Backbone of a robot hand, from wrist flange to the gear case that carries the fingers. Datum: flange centre; x across, y to the grip, z up.
- Flange top, z 15.8: M3 from below at (±4.3, −16.2) and (±12.8, −11.3); 2 mm dowels at (±16.6, −11.5).
- Gear case seat, z 79.1, back to y −30.5: M3 at (±4.8, −22.2); 2 mm dowels at (±9.5, −27).
- Circuit board, face at y −16: M2 at x ±26.5, z 44 and 67.5.
- Rear cover: M2 from the front at x ±36, z 74 and x ±25, z 29. Its lining: x ±19.8 at z 15.8, ±32.8 at 31, ±40.9 from 72.
- Front cover, above the thumb, from y −11.4 forward: underside at z 80.4, with a bulge down to z 78.7 at x 16.6 to 21.7.
- Wires: grommet at x 0, z 40 (10 mm hole, 1.5 panel, 14 rim); 2.5 mm sleeve rising at (8.7, −15.9).
- A thumb swings in front: back to y −10.5 centrally, its flank from (±8.4, −9.6) to (±25.9, 0.5), then a corner at (±29, −4.8).
- Load: 30 N rearward at z 215.
- 200 a year.

The load makes this a cantilever: 30 N × 193 mm = 5.8 N m just above the foot. A bare plate would be too soft, and the thumb leaves little depth in front, so I use a 3 mm plate with two stepped ribs. The steps rise 2.6 and then 5 mm, following the thumb's flank. That section sees about 29 MPa. The ledge under the gear case works harder: 30 N × 141 mm = 4.2 N m puts 42 MPa on its 24 × 5 mm root, and up to 117 MPa in the 3 mm plate just below, if a strip as wide as the ledge took it alone. 6061-T6 yields at about 275 MPa, so it is ample.

It is milled from one block, because the sole, the ledge and the ribs stand out from both faces. The sole is 5.4 mm high and gives the rear flange screws their thread; the front pair go in where ribs and plate meet. The ledge under the gear case is 5 mm thick, for M3 threads and dowels.

Pads 1.5 mm high hold the circuit board off the plate. Round the wire hole the plate is thinned to 1.5 mm for the grommet. The outline keeps about 0.25 mm from the cover's lining.

The model, in build123d:

```python
"""Palm frame."""

import math
from build123d import *

LINK_PIN_D = 2
LINK_PIN_L = 8
PRESS = 0.02
LINK_PIN_SEAT = LINK_PIN_D - PRESS
CLEAR = {1.4: 1.6, 1.6: 1.8, 2: 2.2, 2.2: 2.4, 3: 3.4}
PITCH = {1.6: 0.35, 2: 0.4, 3: 0.5}
SUNK_HEAD_D = 3.8  # M2, head after ISO 7046
SEAT_LEAD = 0.2
FLANGE_H = 15.8
SOLE_SCREWS, RIB_SCREWS, RIB_THREAD = [(-4.3, -16.2), (4.3, -16.2)], [(-12.8, -11.3), (12.8, -11.3)], 7.4
FRAME_DOWELS, DOWEL_DEEP, DOWEL_ROOM = [(-16.6, -11.5), (16.6, -11.5)], 2.2, 0.5  # so deep in the flange, and the room at each end
WRIST_WIRE = (8.7, -15.9)
WRIST_WIRE_D = 2.4
PALM_HALF = 42.5
PALM_BACK = -33.8
PALM_SEAM = -11.5
PALM_WALL = 1.6
SHIELD_FROM, SHIELD_NARROWS, SHIELD_FLATTENS = 72, 20.3, 10.5
SHELL_BOSSES = [(side * x, z) for x, z in ((36, 74), (25, 29)) for side in (-1, 1)]
HOUSING_Z = 80.4
THUMB_WIRE_Z = 40
PLATE_T, PLATE_TOP, LEDGE_HALF, LEDGE_BACK, LEDGE_T = 3, 79.1, 12, -30.5, 5
RIB_STEPS = ((10.3, 19.4, -8.9), (15.2, 17.8, -6.5))  # inner edge, outer edge at the foot, and front; the steps clear the thumb's swing
RIB_OUT, RIB_KNEE, RIB_TOP = 21.5, 21, 78
SOLE_HALF, SOLE_BACK, SOLE_TOP = 12.5, -19, 21.2
CASE_SCREWS = [(-4.8, -22.2), (4.8, -22.2)]
CASE_DOWELS = [(-9.5, -27), (9.5, -27)]
BOARD_PAD = 1.5
BOARD_Z = 55
BOARD_SCREWS = [(x, y) for x in (-26.5, 26.5) for y in (-11, 12.5)]
GROMMET_HOLE = 10
GROMMET_D = 14
GROMMET_PANEL = 1.5
GROMMET_RECESS = GROMMET_D + 2
DRIVER_Y = PALM_SEAM - PLATE_T - BOARD_PAD
UP = (Align.CENTER, Align.CENTER, Align.MIN)


def slab(x, y, z, mode=Mode.ADD):
    """A box between two values on each axis, in the part being built."""
    with Locations((min(x), min(y), min(z))):
        return Box(abs(x[1] - x[0]), abs(y[1] - y[0]), abs(z[1] - z[0]), align=Align.MIN, mode=mode)


def facing(point, way):
    return Location(Plane(point, z_dir=way))


def bore(point, way, d, depth, lead=0.0, pointed=False):
    """A hole from point along way in the part being built, with a lead-in and a drill's point if asked."""
    with Locations(facing(point, way)):
        Cylinder(d / 2, depth, align=UP, mode=Mode.SUBTRACT)
        if lead:
            Cone(d / 2 + lead, d / 2, lead, align=UP, mode=Mode.SUBTRACT)
        if pointed:
            with Locations((0, 0, depth)):
                Cone(d / 2, 0, 0.3 * d, align=UP, mode=Mode.SUBTRACT)


def sunk(point, way, depth):
    """A countersunk clearance hole for M2."""
    bore(point, way, CLEAR[2], depth, lead=(SUNK_HEAD_D - CLEAR[2]) / 2)


def tapped(point, way, d, depth):
    """A blind thread, with its core hole three pitches deeper."""
    bore(point, way, d, depth)
    bore(point, way, d - PITCH[d], depth + 3 * PITCH[d], pointed=True)


def shield(z, wall=0.0):
    """Half width, back, and the corner's two radii of the back shell at height z."""
    k = max(SHIELD_FROM - z, 0) / (SHIELD_FROM - FLANGE_H)
    slope = 3 * k**2 / (SHIELD_FROM - FLANGE_H)
    half = PALM_HALF - SHIELD_NARROWS * k**3 - wall * math.hypot(1, SHIELD_NARROWS * slope)
    back = PALM_BACK + SHIELD_FLATTENS * k**3 + wall * math.hypot(1, SHIELD_NARROWS * slope * 0.8)
    return half, back, (0.14 + 0.8 * k**1.6) * half - 0.8 * wall * (1 - k), (0.27 + 0.68 * k**1.7) * (PALM_SEAM - back) - 0.6 * wall * (1 - k)


back = PALM_SEAM - PLATE_T
rim = [(shield(z, PALM_WALL)[0] - 0.25, z) for z in (FLANGE_H, 23, 31, 40, 50, 61, SHIELD_FROM)]
with BuildPart() as frame:
    with BuildSketch(Plane.XZ.offset(-PALM_SEAM)):
        with BuildLine():
            for k in range(0, len(rim) - 1, 2):
                ThreePointArc(*rim[k:k + 3])
            Polyline(rim[-1], (rim[-1][0], HOUSING_Z - 0.1), (26, HOUSING_Z - 0.1), (22, PLATE_TOP), (0, PLATE_TOP))
            Line((0, FLANGE_H), rim[0])
            mirror(about=Plane.YZ)
        make_face()
        with Locations((0, THUMB_WIRE_Z)):
            Circle(GROMMET_HOLE / 2, mode=Mode.SUBTRACT)
    extrude(amount=PLATE_T)
    bore((0, PALM_SEAM, THUMB_WIRE_Z), (0, -1, 0), GROMMET_RECESS, PLATE_T - GROMMET_PANEL)
    slab((-SOLE_HALF, SOLE_HALF), (SOLE_BACK, back), (FLANGE_H, SOLE_TOP))
    slab((-LEDGE_HALF, LEDGE_HALF), (LEDGE_BACK, back), (PLATE_TOP - LEDGE_T, PLATE_TOP))
    for inner, foot, front in RIB_STEPS:
        with BuildSketch(Plane.XZ.offset(-PALM_SEAM)):
            Polygon((inner, FLANGE_H), (foot, FLANGE_H), (RIB_OUT, RIB_KNEE), (RIB_OUT, RIB_TOP), (inner, RIB_TOP), align=None)
            mirror(about=Plane.YZ)
        extrude(amount=front - PALM_SEAM, dir=(0, 1, 0))
    for x, y in BOARD_SCREWS:
        with Locations(facing((x, back, BOARD_Z + y), (0, -1, 0))):
            Cylinder(2.5, BOARD_PAD, align=UP)
        bore((x, DRIVER_Y, BOARD_Z + y), (0, 1, 0), 2, PLATE_T + BOARD_PAD)
    for x, z in SHELL_BOSSES:
        sunk((x, PALM_SEAM, z), (0, -1, 0), PLATE_T)
    for places, d in ((SOLE_SCREWS, 3), ([WRIST_WIRE], WRIST_WIRE_D)):
        for x, y in places:
            bore((x, y, FLANGE_H), (0, 0, 1), d, SOLE_TOP - FLANGE_H)
    for x, y in RIB_SCREWS:
        tapped((x, y, FLANGE_H), (0, 0, 1), 3, RIB_THREAD)
    for x, y in FRAME_DOWELS:
        bore((x, y, FLANGE_H), (0, 0, 1), LINK_PIN_SEAT, LINK_PIN_L - DOWEL_DEEP + DOWEL_ROOM, SEAT_LEAD, pointed=True)
    for places, d, lead in ((CASE_SCREWS, 3, 0), (CASE_DOWELS, LINK_PIN_SEAT, SEAT_LEAD)):
        for x, y in places:
            bore((x, y, PLATE_TOP), (0, 0, -1), d, LEDGE_T, lead)

result = frame.part
```
